The control module of a rack power strip is pulled out and replaced while the strip is live. This part is its rear shell. In mm, x and y run from the module's centre; z is 0 at the strip's front surface.

- It slides into a bay whose mouth runs from x −72.5 to 77.5 and y −20.5 to 20.5. Both corners at the +x end are cut by 8; the other two have a 3 radius. The bay's floor is at z −16.2 and its walls draw in by 0.5°.
- The front cover lands on the strip's surface. Its hollow is 46 wide, and free between x −80 and 80.
- The circuit board is 1.6 thick, with its front side at z −8.5. Six screws, with heads 1.8 high, clamp shell and board to the cover at x −45.5, −18 and 47.6, y ±15.
- A connector 8.6 × 15.2 at x 44, y 0 reaches back to z −19.1.
- 1.5 W of heat inside; flame-retardant.
- 10,000 a year.

The shell guides the module before the connector meets its socket, so its outline follows the bay's mouth with 0.3 mm a side. The two cut corners then allow only one way in. An 0.8 mm chamfer round the bottom leads it into the mouth.

It is an open tray in flame-retardant PC-ABS, moulded with 1.5 mm walls and 0.5° of draft. The mould parts at the rim and a core forms the inside.

The bottom lies at z −13.8. Screw heads 1.8 mm high still clear the bay's floor by 0.6 mm. Six bosses, 4.8 mm across and 2.2 mm high, carry the board and let the screws through. An opening of 9.4 × 16 mm passes the connector.

A flat rim, 159 × 45.4 mm, closes the cover's hollow from behind. It starts 0.2 mm in front of the strip's surface, so the cover lands first and the shell never holds it off.

CAD program (CadQuery, mm):

```python
"""Module case."""

import math

import cadquery as cq

WINDOW_R, DRAFT, ROOT_R = 3, 0.5, 0.4
BOARD_T = 1.6
FASCIA = (185, 50, 8)
FASCIA_WALL = 2
MODULE_SCREWS = (-84.5, 84.5)
CONTROLLER_Z = -8.5  # upper side of the controller board
BOSSES, BOSS_D, BOSS_HOLE = [(x, y) for x in (-45.5, -18, 47.6) for y in (-15, 15)], 4.8, 2.4
BAY_X, BAY_HALF, BAY_KEY = (-72.5, 77.5), 20.5, 8  # two cut corners key the module
CASE_PLAY, CASE_WALL, CASE_BOTTOM = 0.3, 1.5, -13.8
MATE_X = 44
MATE_PLUG = (8.6, 15.2, 9)


def bay_outline(grow=0):
    """The bay's mouth, or an outline parallel to it."""
    (left, right), half = BAY_X, BAY_HALF
    points = [(left, -half), (right - BAY_KEY, -half), (right, BAY_KEY - half), (right, half - BAY_KEY), (right - BAY_KEY, half), (left, half)]
    outline = cq.Wire.makePolygon([cq.Vector(x, y, 0) for x, y in points], close=True)
    outline = outline.fillet2D(WINDOW_R, outline.Vertices())
    return outline.offset2D(grow)[0] if grow else outline


def bay_block(grow, top, bottom):
    """A block with the bay's outline at the top, drafted towards the bottom."""
    draft = (top - bottom) * math.tan(math.radians(DRAFT))
    upper = bay_outline(grow).translate(cq.Vector(0, 0, top))
    lower = bay_outline(grow - draft).translate(cq.Vector(0, 0, bottom))
    return cq.Workplane(obj=cq.Solid.makeLoft([upper, lower], True))


rim, floor = 0.2, CASE_BOTTOM + CASE_WALL
outside = bay_block(-CASE_PLAY, rim, CASE_BOTTOM).faces("<Z").edges().chamfer(0.8)  # leads into the bay
inside = bay_block(-CASE_PLAY - CASE_WALL, rim + CASE_WALL, floor).faces("<Z").edges().fillet(ROOT_R)

case = (
    cq.Workplane("XY", origin=(0, 0, rim))
    .box(2 * MODULE_SCREWS[1] - 10, FASCIA[1] - 2 * FASCIA_WALL - 0.6, CASE_WALL, centered=(True, True, False))
    .edges("|Z")
    .fillet(2)
    .union(outside)
    .cut(inside)
)
case = (
    case.copyWorkplane(cq.Workplane("XY", origin=(0, 0, floor)))
    .pushPoints(BOSSES)
    .circle(BOSS_D / 2)
    .extrude(CONTROLLER_Z - BOARD_T - floor)
)
case = (
    case.copyWorkplane(cq.Workplane("XY", origin=(0, 0, CONTROLLER_Z - BOARD_T)))
    .pushPoints(BOSSES)
    .hole(BOSS_HOLE)
)
mate = cq.Workplane("XY", origin=(MATE_X, 0, CASE_BOTTOM)).box(
    MATE_PLUG[0] + 0.8, MATE_PLUG[1] + 0.8, CASE_WALL, centered=(True, True, False)
)
case = case.cut(mate)

result = case
```
